Clamps a wire on a radio terminal, by fingers alone.

- Datum: outer side of the wire, on the screw's axis.
- Screw: M3, standing 6.6 mm out from the datum. Its end should not be exposed.
- Wire: 2 mm round, hooked about the screw on a centreline radius of 3 mm.
- Insulating ribs stand 5.7 mm to each side of the axis and end level with the datum.
- The neighbouring terminals are 14.5 mm away and carry identical nuts.
- A few volts; batteries are disconnected before anyone turns it.
- Dry indoor air, often handled.
- 1,600 a year.

Finger tightening calls for a knurled round nut, here of free-cutting brass. Turning, knurling and tapping are done in one chucking, and nickel plating keeps it clean under handling.

The face that presses on the wire is a neck 7 mm across. The crest of the hook runs on a 6 mm circle, so the neck covers it all round. The neck is 2.5 mm long and lifts the grip clear of the ribs, where fingertips can get at it.

The grip is 9 mm across and 5 mm long, with 30 knurled grooves. Two neighbours then stand 5.5 mm apart, enough to turn one without the other. The whole nut is 7.5 mm high: the screw fills 6.6 mm of thread, and its end stays 0.9 mm inside.

The model, in FreeCAD:

```python
"""Terminal nut."""

import math

import FreeCAD as App
import Part
from FreeCAD import Vector

TERMINAL_NUT_D, TERMINAL_NUT_H, TERMINAL_NECK_D, TERMINAL_NECK_H = 9, 7.5, 7, 2.5


def knurl(d, z0, z1, teeth, depth=0.25):
    r = depth * 1.41 * math.sqrt(2) / 2
    profile = Part.makePolygon(
        [
            Vector(d / 2 + r, 0, z0),
            Vector(d / 2, r, z0),
            Vector(d / 2 - r, 0, z0),
            Vector(d / 2, -r, z0),
            Vector(d / 2 + r, 0, z0),
        ]
    )
    tooth = Part.Face(profile).extrude(Vector(0, 0, z1 - z0))
    return [
        tooth.rotated(Vector(0, 0, 0), Vector(0, 0, 1), i * 360 / teeth)
        for i in range(teeth)
    ]


neck = Part.makeCylinder(TERMINAL_NECK_D / 2, TERMINAL_NECK_H)
head = Part.makeCylinder(
    TERMINAL_NUT_D / 2,
    TERMINAL_NUT_H - TERMINAL_NECK_H,
    Vector(0, 0, TERMINAL_NECK_H),
)
body = neck.fuse(head).cut(Part.makeCylinder(3 / 2, TERMINAL_NUT_H))

result = body.cut(knurl(TERMINAL_NUT_D, TERMINAL_NECK_H, TERMINAL_NUT_H, 30))
Part.show(result)
```
